Job: a fixed cover over the screw drive of a moving table, keeping out ink, glue and fingers. 120 a year.

Datum: x from the centreline, y from mid-stroke toward the motor, z up from the bed.

Supports, all with tops at z 62.5:
- front block, 125 wide above z 37.5 and 128 below, its top edges cut back 1.5 mm to clear a bend, y −317 to −303, M4 threads in its sides at y −310, z 50
- bearing block, 68 wide, y −253 to −237
- drive housing, 68 wide, y 237 to 317, M4 threads in its top at x ±26, y 247

The motor ends at y 393, and nothing may pass y 410. The table's saddle passes underneath: its top is at z 37, with screw heads up to z 41 inside x ±59 and the ball nut's housing up to z 51 inside x ±24, and outside x ±68 it rises to a plate whose underside is at z 69. Fixed kerbs at x ±64 end at z 30; the slot above them may be 8 mm at most. A hand may press with 50 N between the supports.

The saddle leaves a narrow way: inside x ±68 and under z 69, above z 37 at the sides and above z 51 in the middle. A channel of 1.5 mm 304 sheet fits it, 128 mm wide outside with its top at z 64. It clears the moving plate by 5 mm. The steel stands spills, and laser and brake need no tool of their own.

The side lips end at z 38. That leaves 1 mm over the saddle and exactly the 8 mm slot over the kerbs. They also make the cover stiff: 50 N in the middle of the 474 mm span bends it as a beam by about 0.05 mm, while a flat strip would sag by about 16 mm.

The cover is 714 mm long. At the motor end a flap is bent down as an end wall, its inner face 2.5 mm behind the motor. It stops 2 mm above the bed.

Two screws go into the housing's top and one into each side of the front block, so the top is smooth all the way in front of the housing.

The part in FreeCAD (millimetres):

```python
"""Y cover."""

import FreeCAD as App
import Part
from FreeCAD import Vector

PANEL = 1.5
SADDLE = 100
SADDLE_TOP = 37
BUFFER = 12
COVER_HALF, COVER_TOP, COVER_SCREW = 64, 64, 26
COVER_LIP = SADDLE_TOP + 1
RED_Y = (53, 67)
RED_SIDE = 50
Y_COVER_END = 767
UPRIGHT = 20
STROKE, MID = 350, 370  # MID, RED_Y and Y_COVER_END are measured from the machine's front
M4_CLEARANCE = 4.5
DOWN = Vector(0, 0, -1)
SIDES = (-1, 1)


def block(xs, ys, zs, radius, bends):
    """Block over spans of x, y and z, with the edges centred at the bends rounded."""
    box = Part.makeBox(xs[1] - xs[0], ys[1] - ys[0], zs[1] - zs[0], Vector(xs[0], ys[0], zs[0]))
    edges = [e for e in box.Edges if any(e.CenterOfMass.distanceToPoint(Vector(*p)) < 0.01 for p in bends)]
    return box.makeFillet(radius, edges)


def about(half, middle=0):
    return (middle - half, middle + half)


def clearance(deep, way, point):
    """Clearance hole for an M4 screw."""
    return Part.makeCylinder(M4_CLEARANCE / 2, deep, point, way)


def axis_cover(span):
    middle = sum(span) / 2
    half, top = COVER_HALF - PANEL, COVER_TOP - PANEL
    outer = block(about(COVER_HALF), span, (COVER_LIP, COVER_TOP), 2 * PANEL,
                  [(s * COVER_HALF, middle, COVER_TOP) for s in SIDES])
    inner = block(about(half), span, (COVER_LIP, top), PANEL,
                  [(s * half, middle, top) for s in SIDES])
    return outer.cut(inner)


def end_plate(end):
    """Rear plate, with a flange bent forward under the top of the cover's outline."""
    xs = about(COVER_HALF - 2 * PANEL - 0.5)
    back, top = end - PANEL, COVER_TOP - PANEL
    outer = block(xs, (end - 10, end), (2, COVER_TOP), 2 * PANEL, [(0, end, COVER_TOP)])
    inner = block(xs, (end - 10, back), (2, top), PANEL, [(0, back, top)])
    return outer.cut(inner)


end = Y_COVER_END - MID
cover_screw_y = STROKE / 2 + SADDLE / 2 + BUFFER + UPRIGHT / 2

part = axis_cover((RED_Y[0] - MID, end - 2 * PANEL)).fuse(end_plate(end)).removeSplitter()

holes = []
for s in SIDES:
    holes.append(clearance(PANEL, DOWN, Vector(s * COVER_SCREW, cover_screw_y, COVER_TOP)))
    holes.append(clearance(PANEL, Vector(-s, 0, 0), Vector(s * COVER_HALF, sum(RED_Y) / 2 - MID, RED_SIDE)))

result = part.cut(holes)
Part.show(result)
```
